We need the fixed bed of a liquid-handling robot. Datum: centre line x, casing front y = 0, bed top z = 0.

On top:
- dish seat, 12 mm spigot 1.5 long, M3, at (0, 55.5); 2.5 mm key pin at (-21.1, 37.8)
- tube seats, 14 mm shanks: (-40, 38), (-40, 58), (±40, 78)
- reservoirs, 28 x 14.5, at (46, 43), (46, 61), feet at z = -3
- switch, 4 mm shank, (-24, 78)
- 2 mm wires at (±61.5, 31), (±61.5, 96)
- cold frame, 11 N loaded, on 8 mm spacers: M3 at (±59, 2), (±59, 20.5)

Supports: beam at z = -7, M3 at (±26, 15.5); rear wall y = 160, M3 at x = ±40, ±67, z = -3.5. Casing walls, inner faces x = ±91.4, end at z = -7 before y = 28.5.

Moving legs need x = ±86.8 to ±90.5 free for y 20-159; their bridge passes at z = -8.5. Ribbons 5.7 wide roll below at x = ±14. Ethanol, spills. Yearly: 100.

Every piece of labware is found by dead reckoning, so all seats belong in one plate, cut in one clamping. I choose 6061, milled and anodised against ethanol and spills. Its 7 mm fills the height between the top and the beam.

The plate is 172 mm wide, which leaves the legs 0.8 mm a side. In front of their travel it widens into two ears that lie over the casing walls and close the gap there; behind y = 15 the ears run on outside the legs to y = 28, 0.8 mm clear of them.

The reservoirs stand in pockets 3 mm deep with 0.2 mm of play a side. Each frame spacer sits 1 mm deep in its own recess, which places it. The pin's hole is 2.48 mm, for a press fit; the bonded shanks get holes with a lead-in.

From below I cut two channels, 7 mm wide and 4.5 deep, that guide the rolling ribbons and leave a 2.5 mm web. A wide pocket of the same depth lies near the rear.

CAD program (build123d, mm):

```python
"""Deck. Here z counts up from the bench: the bed's top, z = 0 in the brief, is at DECK_TOP = 53.5."""

import math
from typing import NamedTuple
from build123d import *

FORTH = (0, -1, 0)
UP = (0, 0, 1)
DOWN = (0, 0, -1)
SIDES = (-1, 1)
SHEET = 3.04
THICK_SHEET = 4.76
HALF = 94.5
INNER = HALF - SHEET
BULK_Y = 160
BULK_BACK = BULK_Y + THICK_SHEET
SHELL_BACK = BULK_BACK + SHEET
DOWEL_TIGHT_D = 2.48
DECK_Z, DECK_TOP, DECK_HALF, DECK_FRONT, DECK_FRONT_HALF = 46.5, 53.5, 86, -3.5, 68
EAR_X, EAR_Y, EAR_BEVEL, EAR_R, SLOT_END = 98, (13.5, 28), 3, 4, 15
DISH_AT = (0, 55.5)
DISH_Z = 58.5
SPIGOT_D = 12
SPIGOT_L = 1.5
SEAT_SCREW_SUNK = 0.2
KEY_R = 27.6
KEY_ANGLE = -140
KEY_AT = (DISH_AT[0] + KEY_R * math.cos(math.radians(KEY_ANGLE)), DISH_AT[1] + KEY_R * math.sin(math.radians(KEY_ANGLE)))
DECK_WEB = 2.5
TUBES = [(-40, 38), (-40, 58), (-40, 78), (40, 78)]
TUBE_SEAT_FIT = 14
TROUGHS = [(46, 43), (46, 61)]
TROUGH_L = 30
TROUGH_W = 16.5
TROUGH_Z = 50.5
POST_AT = (-24, 78)
POST_SHANK_D = 4
CAP_RAIL_X = 61.5
CAP_RAIL_Y = (31, 96)
CAP_RAIL_D = 2
PLATE_Z = 60
NEST_Z = PLATE_Z - 0.5  # the cold frame's floor, where its screws' heads seat, 0.5 below the microplate
FRAME_GAP, SPACER_D, SPACER_H = 2, 8, 3  # the chilled frame stands clear of the deck on four insulators
BEAM_Y = (11.5, 19.5)
LANE_X = 14
LANE_W = 7
LANE_FRONT = 22
LANE_TOP = DECK_TOP - DECK_WEB
PORT_D = 6.35


class Screws(NamedTuple):
    """Like screws: the way they are driven, the thickness they pass before their thread, and where their heads seat."""
    spec: str
    way: tuple
    grip: float
    at: list

    @property
    def d(self):
        return float(self.spec.split("M")[1].split("x")[0])

    @property
    def length(self):
        return float(self.spec.split("x")[1])


def level(z):
    """Sketch plane at height z: x, y. It extrudes upward."""
    return Plane.XY.offset(z)


def front(y):
    """Sketch plane at y: x, z. It extrudes to the front."""
    return Plane.XZ.offset(-y)


def aim(origin, way):
    """The place of a screw or tool that is driven that way."""
    return Plane(origin, z_dir=-Vector(way)).location


DECK_FRONT_SCREWS = Screws("ISO10642 M3x12", DOWN, DECK_TOP - DECK_Z, [(s * 26, sum(BEAM_Y) / 2, DECK_TOP) for s in SIDES])
DECK_REAR_SCREWS = Screws("ISO4762 M3x14", FORTH, SHELL_BACK - BULK_Y, [(s * x, SHELL_BACK, 50) for s in SIDES for x in (40, 67)])
FRAME_SCREWS = Screws("ISO10642 M3x12", DOWN, NEST_Z - DECK_TOP - FRAME_GAP + SPACER_H, [(s * 59, y, NEST_Z) for s in SIDES for y in (2, 20.5)])
SEAT_SCREW = Screws("ISO10642 M3x12", DOWN, DISH_Z - SEAT_SCREW_SUNK - DECK_TOP + SPIGOT_L + 0.5, [(*DISH_AT, DISH_Z - SEAT_SCREW_SUNK)])
PITCH = {1.6: 0.35, 2: 0.4, 2.5: 0.45, 3: 0.5, 4: 0.7, PORT_D: 0.907}
CLEARANCE = {1.6: 1.8, 2: 2.2, 2.5: 2.8, 3: 3.4, 4: 4.5}
COUNTERBORE = {2: 4.3, 2.5: 5, 3: 6.5, 4: 8}
COUNTERSUNK = 2.24  # ISO 10642: head over thread
DRILL_POINT = 0.3  # of the diameter


def outline(*corners, mode=Mode.ADD):
    """Adds a polygon to the sketch; a corner's third number is its radius."""
    face = Face(Wire.make_polygon([c[:2] for c in corners]))
    for x, y, radius in (c for c in corners if len(c) > 2):
        face = face.fillet_2d(radius, [face.vertices().sort_by_distance((x, y, 0))[0]])
    add(face if face.normal_at().Z > 0 else -face, mode=mode)


def both_sides(*corners):
    """The corners of a right half, and their mirror images."""
    return (*corners, *((-c[0], *c[1:]) for c in reversed(corners)))


def window(u, v, radius=0, mode=Mode.ADD):
    """Adds a rectangle between two pairs of limits to the sketch."""
    outline(*((a, b, radius) if radius else (a, b) for a, b in ((u[0], v[0]), (u[1], v[0]), (u[1], v[1]), (u[0], v[1]))), mode=mode)


def about(middle, size):
    return middle - size / 2, middle + size / 2


def spun(*profile):
    """A body of revolution about z, from (radius, z) corners."""
    return Solid.revolve(Face(Wire.make_polygon([(r, 0, z) for r, z in profile])), 360, Axis.Z)


def sink(points, way, *profile, mode=Mode.SUBTRACT):
    """Cuts a round form at each point, from (diameter, depth) steps."""
    tool = spun((0, -profile[0][1]), *((d / 2, -depth) for d, depth in profile if d), (0, -profile[-1][1]))
    add([tool.moved(aim(p, way)) for p in points], mode=mode)


def holes(points, way, d, depth):
    sink(points, way, (d, 0), (d, depth))


def clear_holes(screws, sunk=0):
    """Clearance holes, countersunk for countersunk screws, or counterbored so deep."""
    d, head = CLEARANCE[screws.d], COUNTERSUNK * screws.d
    if screws.spec.startswith("ISO10642"):
        mouth = [(head, 0), (d, (head - d) / 2)]
    else:
        mouth = [(COUNTERBORE[screws.d], -sunk), (COUNTERBORE[screws.d], 0), (d, 0)] if sunk else [(d, 0)]
    sink(screws.at, screws.way, *mouth, (d, screws.grip))


def thread_starts(screws):
    return [tuple(Vector(p) + Vector(screws.way) * screws.grip) for p in screws.at]


def tap_depths(screws):
    """How deep a blind thread is tapped and drilled."""
    lead = 1.5 * PITCH[screws.d]
    tap = round(screws.length - screws.grip + lead + 0.05, 1)
    return tap, round(tap + lead + 0.1, 1)


def tapped_holes(screws, through=None):
    """Threads through that thickness, or blind ones with room for the tap's lead and the drill's point."""
    d = screws.d
    if through:
        return holes(thread_starts(screws), screws.way, d, through)
    pilot, (tap, drill) = d - PITCH[d], tap_depths(screws)
    sink(thread_starts(screws), screws.way, (d, 0), (d, tap), (pilot, tap), (pilot, drill), (0, drill + DRILL_POINT * pilot))


def fit_holes(points, way, d, depth):
    """Holes with a lead-in."""
    sink(points, way, (d + 0.6, 0), (d, 0.3), (d, depth))


slot, thickness = INNER - 0.2, DECK_TOP - DECK_Z
with BuildPart() as deck:
    with BuildSketch(level(DECK_Z)):
        outline(*both_sides((DECK_FRONT_HALF, DECK_FRONT, EAR_R), (EAR_X, EAR_Y[0], EAR_R), (EAR_X, EAR_Y[1], EAR_R), (slot, EAR_Y[1]), (slot, SLOT_END, 2.2),
                            (DECK_HALF, SLOT_END, 2.2), (DECK_HALF, BULK_Y)))
    extrude(amount=thickness)
    with BuildSketch(front(EAR_Y[1])):
        for s in SIDES:
            outline((s * (EAR_X - EAR_BEVEL), DECK_Z), (s * EAR_X, DECK_Z), (s * EAR_X, DECK_Z + EAR_BEVEL))
    extrude(amount=EAR_Y[1] - DECK_FRONT, mode=Mode.SUBTRACT)
    with BuildSketch(level(DECK_TOP)):
        with Locations(*TROUGHS):
            RectangleRounded(TROUGH_L - 1.6, TROUGH_W - 1.6, 2.5)
    extrude(amount=TROUGH_Z - DECK_TOP, mode=Mode.SUBTRACT)
    with BuildSketch(level(DECK_Z)):  # a pocket, and two channels that guide the rolling ribbons
        window((-79, 79), (102, 147), 8)
        for s in SIDES:
            window(about(s * LANE_X, LANE_W), (LANE_FRONT, BULK_Y + LANE_W), 3.3)
    extrude(amount=LANE_TOP - DECK_Z, mode=Mode.SUBTRACT)
    fit_holes([(*p, DECK_TOP) for p in TUBES], DOWN, TUBE_SEAT_FIT, thickness)
    fit_holes([(*POST_AT, DECK_TOP)], DOWN, POST_SHANK_D, thickness)
    fit_holes([(*KEY_AT, DECK_TOP)], DOWN, DOWEL_TIGHT_D, thickness)
    fit_holes([(*DISH_AT, DECK_TOP)], DOWN, SPIGOT_D, SPIGOT_L + 0.5)
    holes([(s * CAP_RAIL_X, y, DECK_TOP) for s in SIDES for y in CAP_RAIL_Y], DOWN, CAP_RAIL_D + 0.1, thickness)
    holes(thread_starts(FRAME_SCREWS), UP, SPACER_D + 0.1, SPACER_H)
    clear_holes(DECK_FRONT_SCREWS)
    tapped_holes(DECK_REAR_SCREWS)
    tapped_holes(FRAME_SCREWS, thickness)
    tapped_holes(SEAT_SCREW, thickness)

result = deck.part
```
